- Keeps a drive wheel at its distance from the bearing on a small indoor robot.
- It sits on a shaft of 11.97 mm diameter, between the bearing's inner ring and the flat face of the wheel hub. These faces are 6 mm apart.
- The inner ring is 18.4 mm across and turns with the shaft. The outer ring starts at 19 mm and stands still, and must not be touched.
- An M5 screw in the shaft's end clamps hub, spacer and inner ring together, with up to about 6 kN.
- Mop water can reach it.
- Two in each robot, 300 a year.

The spacer has to pass the screw's clamping force and touch only the turning ring. An outside diameter of 16 mm stays 1.5 mm inside the stationary ring all round. With a 12.1 mm bore the end face is 86 mm², so 6 kN presses on it with 70 MPa, which is easy for steel.

The bore leaves 0.13 mm on the shaft, so the ring slides on by hand. Length is the size that matters: 6 mm, with both ends faced square, since a skewed face would tilt the hub.

It is drilled and parted from bright free-cutting bar and faced to length in a second chucking. Zinc plating is enough against mop water.

The part in build123d (millimetres):

```python
"""Wheel spacer."""

from build123d import *

AXLE_D = 12
COLLAR_D = 16
BEARING_W = 10
BEARINGS = (40, 58)
CLIP_Z = BEARINGS[1] + BEARING_W
HUB_SPAN = (74, 90)


def lathed(outline):
    with BuildPart() as solid:
        with BuildSketch(Plane.XZ):
            Polygon(*outline, align=None)
        revolve(axis=Axis.Z)
    return solid.part


outside = COLLAR_D
bore = AXLE_D + 0.1
thickness = HUB_SPAN[0] - CLIP_Z
z = 0

result = lathed([(bore / 2, z), (outside / 2, z), (outside / 2, z + thickness), (bore / 2, z + thickness)])
```
